This part closes the rear of a 25 mm air cylinder, admits its air and carries its pivot. Measured from the barrel's mouth, the barrel (29 mm outside) is bored 27.4 mm for 3 mm, then threaded M27 × 1 to 9 mm deep; a 25 × 1.2 O-ring seals there. The piston's 20 mm bumper must land 8 mm inside the mouth, where it spreads to 23.3 mm, and a screw and washer up to 11.5 mm across reach 7 mm beyond its face. Outside, an R1/8 stud enters radially at 8 mm, the bracket shoulder is at 16 mm, and an 8 mm pin crosses at 28 mm, square to the port, through a tail threaded M22 × 1.5 with 16 mm flats. The pin carries up to 1.3 kN when the piston meets its stop, and proof pressure is 1.5 MPa. We need 40,000 a year, for indoor use.

Threads, seal groove and tail must share one axis, so I turn the cap from 6061-T6 bar in two set-ups, mill the tail flats, port and pin hole, and anodise it.

The O-ring groove has a 25.5 mm root, which leaves 0.95 mm for the 1.2 mm cord, a squeeze of 21%. A 27.32 mm pilot beside it centres the cap in the barrel. The bumper lands in a recess 24 mm across and 1 mm deep, wide enough for it to spread. Behind that, a 12.5 mm drilled pocket clears the washer by 0.5 mm all round and runs to 13.5 mm outside the mouth. The port is tapped straight into it, so it needs no separate air hole.

The pocket's drill point ends 6.7 mm short of the pin hole. Across the pin, about 156 mm² of metal remains inside the thread, so 1.3 kN gives about 8 MPa.

The model, in CadQuery:

```python
"""Rear cap."""

import math
import cadquery as cq

EDGE = 0.3  # broken edges and small lead-ins
CHAMFER = 0.5
DRILL_POINT = 118
SPIGOT_D = 27
SPIGOT_L = 9
SPIGOT_CHAMFER = 0.7
GLAND_ROOT_D = 25.5
GLAND_L = 2
PILOT_D, PILOT_L = 27.32, 1  # centres the cap in the barrel
GLAND_END = PILOT_L + GLAND_L
CAP_D, CAP_L = 32, 16
MOUNT_D = 22
MOUNT_CHAMFER = 1.1
MOUNT_RELIEF_D, MOUNT_RELIEF_L = 19.8, 2
RECESS_D, RECESS_L = 24, 1  # where the bumper lands; squeezed hardest, it spreads to 23.3
PORT_D = 9.728
PORT_Z = CAP_L / 2
PORT_DRILL_D, PORT_TAP_DEPTH = 8.6, 14.5  # tapped through to the bore: 9 of full thread, where the longest stud takes 7.4
PORT_MOUTH_D, PORT_MOUTH_L = 10.5, 0.9  # spot face that squares the start of the thread
TAIL_L, TAIL_AF = 21, 16
PIN_D, PIN_FROM_SHOULDER = 8, 12  # 8 H8 for the pin of the pivot bracket
POCKET_D, POCKET_TOP = 12.5, 13.5  # takes the screw head
TAIL_END = CAP_L + TAIL_L
STOP_DEPTH = SPIGOT_L - RECESS_L


def tan(degrees):
    return math.tan(math.radians(degrees))


def point_length(d):
    """How far a twist drill's point reaches beyond its full diameter."""
    return d / 2 / tan(DRILL_POINT / 2)


def half_section(*corners):
    """A closed profile in the XZ plane through corners given as (diameter, z)."""
    return cq.Workplane("XZ").polyline([(d / 2, z) for d, z in corners]).close()


def port_bore(d, depth):
    """A cutter that enters the side of the cap at the port."""
    return cq.Workplane("YZ", origin=(CAP_D / 2, 0, PORT_Z)).circle(d / 2).extrude(-depth)


# Spigot, O-ring groove, pilot, body, mounting thread, bumper recess and pocket
cap = half_section(
    (0, POCKET_TOP + point_length(POCKET_D)),
    (POCKET_D, POCKET_TOP),
    (POCKET_D, -STOP_DEPTH + EDGE),
    (POCKET_D + 2 * EDGE, -STOP_DEPTH),
    (RECESS_D, -STOP_DEPTH),
    (RECESS_D, -SPIGOT_L + EDGE),
    (RECESS_D + 2 * EDGE, -SPIGOT_L),
    (SPIGOT_D - 2 * SPIGOT_CHAMFER, -SPIGOT_L),
    (SPIGOT_D, -SPIGOT_L + SPIGOT_CHAMFER),
    (SPIGOT_D, -GLAND_END),
    (GLAND_ROOT_D, -GLAND_END),
    (GLAND_ROOT_D, -PILOT_L),
    (PILOT_D, -PILOT_L),
    (PILOT_D, 0),
    (CAP_D - 2 * CHAMFER, 0),
    (CAP_D, CHAMFER),
    (CAP_D, CAP_L - CHAMFER),
    (CAP_D - 2 * CHAMFER, CAP_L),
    (MOUNT_RELIEF_D, CAP_L),
    (MOUNT_RELIEF_D, CAP_L + MOUNT_RELIEF_L),
    (MOUNT_D, CAP_L + MOUNT_RELIEF_L),
    (MOUNT_D, TAIL_END - MOUNT_CHAMFER),
    (MOUNT_D - 2 * MOUNT_CHAMFER, TAIL_END),
    (0, TAIL_END),
).revolve(360, (0, 0), (0, 1))

# Port
cap = (
    cap.cut(port_bore(PORT_MOUTH_D, PORT_MOUTH_L))
    .cut(port_bore(PORT_D, PORT_TAP_DEPTH))
    .cut(port_bore(PORT_DRILL_D, CAP_D / 2))
)

# Flats of the tail
flats = (
    cq.Workplane("XY", origin=(0, 0, CAP_L))
    .pushPoints([(0, side * (TAIL_AF + MOUNT_D) / 2) for side in (-1, 1)])
    .rect(CAP_D, MOUNT_D)
    .extrude(TAIL_L)
)
cap = cap.cut(flats)

# Pin hole
pin = (
    cq.Workplane("XZ", origin=(0, 0, CAP_L + PIN_FROM_SHOULDER))
    .circle(PIN_D / 2)
    .extrude(TAIL_AF / 2, both=True)
)
cap = (
    cap.cut(pin)
    .edges("%CIRCLE")
    .filter(lambda e: abs(e.radius() - PIN_D / 2) < 1e-4)
    .chamfer(EDGE)
)

result = cap
```
